We need the rib that closes the right wing stub of a drone's pod. The removable wing butts against it.

Datum: the main spar's axis in the root plane. The stub's section is 283 mm long, from 73 ahead and 2 above to 210 behind and 20 below, and 36 mm thick. Through the rib pass an 18 mm sleeve on the datum and an 8 mm joiner 114 behind, 8 below; both are bonded. The pod's two foam shells are glued to the rib's inner face, and their seam runs through the axes of both tubes. Round the latch the upper shell is cut away down to the seam, about 5 below the datum, as a finger well 18 wide that reaches 24 inside the root plane. Behind the socket the foam has a channel 44 long and 14 high.

A shell-A D-subminiature socket sits 44 behind, 2 below, its screws 33.3 apart fore and aft and its flange 4.5 inside the root plane. The wing's sprung latch arm is 14 wide and 2.1 thick, centred 86 behind, with its underside 1 above the datum. Its 1.2 mm barb points up and holds 6.4 inside the root plane; its tip is 18 inside. A finger presses the arm down to free it; don't let it be overbent.

Rotor thrust twists the wing with 4.4 N·m about the spar. 300 a year.

The latch sets the thickness. Its barb holds 6.4 mm inside the root plane, so a 6 mm rib leaves 0.4 mm of play. Made solid, a rib of this outline would be heavy. It is therefore a 1.5 mm web on the inner side with a 1.2 mm rim round it, pierced by four round windows. Sintering PA12 forms web, rim and bosses in one piece without a mould.

Bosses of 22 and 12 mm surround the two tubes over the full 6 mm. Their bores have 0.4 mm of play for epoxy, since sintered holes vary. The wing's twist puts 4.4 / 0.114 = 39 N on the rear joiner, under 1 MPa on its seat.

The socket's flange lies on the web, and two posts behind it give the tapping screws length. The latch passes a 15 × 4.2 mm window, whose upper edge catches the barb by 1.1 mm. A shelf below stops the arm after 3.2 mm, before a hard press can overbend it.

CAD program (CadQuery, mm):

```python
"""Right pod rib: x towards the left wing from the pod's middle, y aft, z up. The brief's datum is at (-123, 356, 180); the left rib is built first, then mirrored."""

import math
import cadquery as cq

SIDES = (1, -1)  # aft, ahead
BOND = 0.4
LAND = 3
PARTING = [(280, 182), (356, 180), (470, 172), (551, 162)]  # y, z of the seam between the shells: level ahead of that, and behind it at z 153
STUB = [(20, 255, 612, 182, 156, 70), (55, 258, 590, 182, 158, 62), (72, 263, 577, 182, 159, 54), (88, 272, 570, 182, 160, 44),
        (102, 280, 567, 182, 160, 37), (123, 283, 566, 182, 160, 35)]
CAMBER = 0.02
ROOT_X = 123
POD_RIB = 6
RIB_WEB = 1.5
RIB_RIM = 1.2
RIB_HOLLOW = (0.012, 0.97)
SPAR_Y, SPAR_Z = 356, 180
SLEEVE_D = 18
REAR_Y = 470
REAR_Z = 172
REAR_D = 8
PLUG_Y = 400
PLUG_Z = 178
PLUG_HOLES = 33.3
PLUG_WINDOW = (28, 11)
LATCH_Y = 442
LATCH_Z = 181
LATCH_W = 14
LATCH_T = 2.1
LATCH_TIP = 105
LATCH_TRAVEL = 3.2
RIB_WINDOWS = [(302, 182, 14), (326, 182.5, 24), (494, 170.5, 14), (513, 168, 10)]
PILOT = 1.7  # hole for a 2.2 tapping screw


def cos(angle):
    return math.cos(math.radians(angle))


def across(x):
    """A workplane across x, with y and z as its own axes."""
    return cq.Workplane("YZ", origin=(x, 0, 0))


def even(rows, count):
    """Sections at even steps, on curves that pass through the given ones and never overshoot them."""
    steps = [math.hypot(b[0] - a[0], max(abs(v - u) for u, v in zip(a[1:], b[1:]))) for a, b in zip(rows, rows[1:])]
    rates = [[(v - u) / h for u, v in zip(a, b)] for a, b, h in zip(rows, rows[1:], steps)]
    slopes = [rates[0], *([2 * p * q / (p + q) if p * q > 0 else 0 for p, q in zip(a, b)] for a, b in zip(rates, rates[1:])), rates[-1]]
    out = []
    for i in range(count):
        s, k = i * sum(steps) / (count - 1), 0
        while k < len(steps) - 1 and s > steps[k]:
            s, k = s - steps[k], k + 1
        t, h = s / steps[k], steps[k]
        out.append([(1 + 2 * t) * (1 - t) ** 2 * a + t * (1 - t) ** 2 * h * p + t * t * (3 - 2 * t) * b + t * t * (t - 1) * h * q
                    for a, b, p, q in zip(rows[k], rows[k + 1], slopes[k], slopes[k + 1])])
    return out


def mean_line(t, front, back, front_z, back_z):
    """y and z at the share t of a section's chord."""
    return front + (back - front) * t, front_z + (back_z - front_z) * t + CAMBER * (back - front) * 4 * t * (1 - t)


def half_depth(t, thick):
    """Half the thickness of a NACA four-digit section with a blunt trailing edge, at the share t of its chord."""
    return 5 * thick * (0.2969 * t ** 0.5 - 0.126 * t - 0.3516 * t ** 2 + 0.2843 * t ** 3 - 0.1036 * t ** 4) + LAND / 2 * t


def foil(x, front, back, front_z, back_z, thick):
    """A wing section across x."""
    points = []
    for k in range(-10, 11):
        t = (1 - cos(15 * k)) / (1 - cos(150))
        y, z = mean_line(t, front, back, front_z, back_z)
        points.append(cq.Vector(x, y, z + math.copysign(half_depth(t, thick), k)))
    return cq.Wire.assembleEdges([cq.Edge.makeSpline(points, parameters=list(range(21))), cq.Edge.makeLine(points[-1], points[0])])


def hollow_foil(x, front, back, front_z, back_z, thick, wall, span):
    """The hollow of a wing section, between two shares of its chord."""
    shares = [span[0] + (span[1] - span[0]) * (k / 10) ** 2 for k in range(11)]
    steps = [t ** 0.5 - span[0] ** 0.5 for t in shares]
    top, bottom = [], []
    for t in shares:
        y, z = mean_line(t, front, back, front_z, back_z)
        depth = half_depth(t, thick) - wall
        top.append(cq.Vector(x, y, z + depth))
        bottom.append(cq.Vector(x, y, z - depth))
    return cq.Wire.assembleEdges([
        cq.Edge.makeSpline(top, parameters=steps),
        cq.Edge.makeLine(top[-1], bottom[-1]),
        cq.Edge.makeSpline(bottom, parameters=steps),
        cq.Edge.makeLine(bottom[0], top[0]),
    ])


def aerofoil(rows, count, section=foil, **shape):
    return cq.Workplane(obj=cq.Solid.makeLoft([section(*row, **shape) for row in even(rows, count)]))


def under_parting():
    """All that lies below the seam between the shells."""
    return (
        across(0)
        .spline(PARTING, tangents=[(1, 0), (1, -0.14)])
        .lineTo(PARTING[-1][0], 0)
        .lineTo(PARTING[0][0], 0)
        .close()
        .extrude(200)
    )


def make_left_pod_rib():
    inner, web = ROOT_X - POD_RIB, ROOT_X - POD_RIB + RIB_WEB
    screws = [(PLUG_Y + side * PLUG_HOLES / 2, PLUG_Z) for side in SIDES]

    rib = aerofoil(STUB, 10).intersect(across(inner).rect(2000, 1000).extrude(100))
    hollow = aerofoil(STUB, 10, hollow_foil, wall=RIB_RIM, span=RIB_HOLLOW)
    rib = rib.cut(hollow.intersect(across(web).rect(2000, 1000).extrude(100)))  # inside a rim
    for y, z, d in RIB_WINDOWS:
        rib = rib.cut(across(0).center(y, z).circle(d / 2).extrude(200))

    rib = (
        rib
        .union(across(web).center(SPAR_Y, SPAR_Z).circle((SLEEVE_D + 4) / 2).extrude(ROOT_X - web))
        .union(across(web).center(REAR_Y, REAR_Z).circle((REAR_D + 4) / 2).extrude(ROOT_X - web))
        .union(across(inner - 5).pushPoints(screws).circle(5.5 / 2).extrude(web - inner + 5))
    )

    # a shelf stops the latch once it is free
    shelf = LATCH_Z - LATCH_TRAVEL
    tongue = (
        cq.Workplane(origin=(LATCH_TIP - 1, LATCH_Y, 170))
        .box(inner - LATCH_TIP + 1, LATCH_W + 2, shelf - 170, centered=(False, True, False))
        .cut(under_parting())
    )
    root = (
        cq.Workplane(origin=(inner, LATCH_Y, 171))
        .box(POD_RIB, LATCH_W + 2, shelf - 171, centered=(False, True, False))
    )
    rib = rib.union(root).union(tongue)

    slot = (LATCH_Z - 2, LATCH_Z + LATCH_T + 0.1)
    return (
        rib
        .cut(across(0).center(SPAR_Y, SPAR_Z).circle((SLEEVE_D + BOND) / 2).extrude(200))
        .cut(across(0).center(REAR_Y, REAR_Z).circle((REAR_D + BOND) / 2).extrude(200))
        .cut(across(0).center(PLUG_Y, PLUG_Z).rect(*PLUG_WINDOW).extrude(200))
        .cut(across(0).pushPoints(screws).circle(PILOT / 2).extrude(200))
        .cut(across(0).center(LATCH_Y, sum(slot) / 2).rect(LATCH_W + 1, slot[1] - slot[0]).extrude(200))
    )


left = make_left_pod_rib()

result = left.mirror("YZ")
```
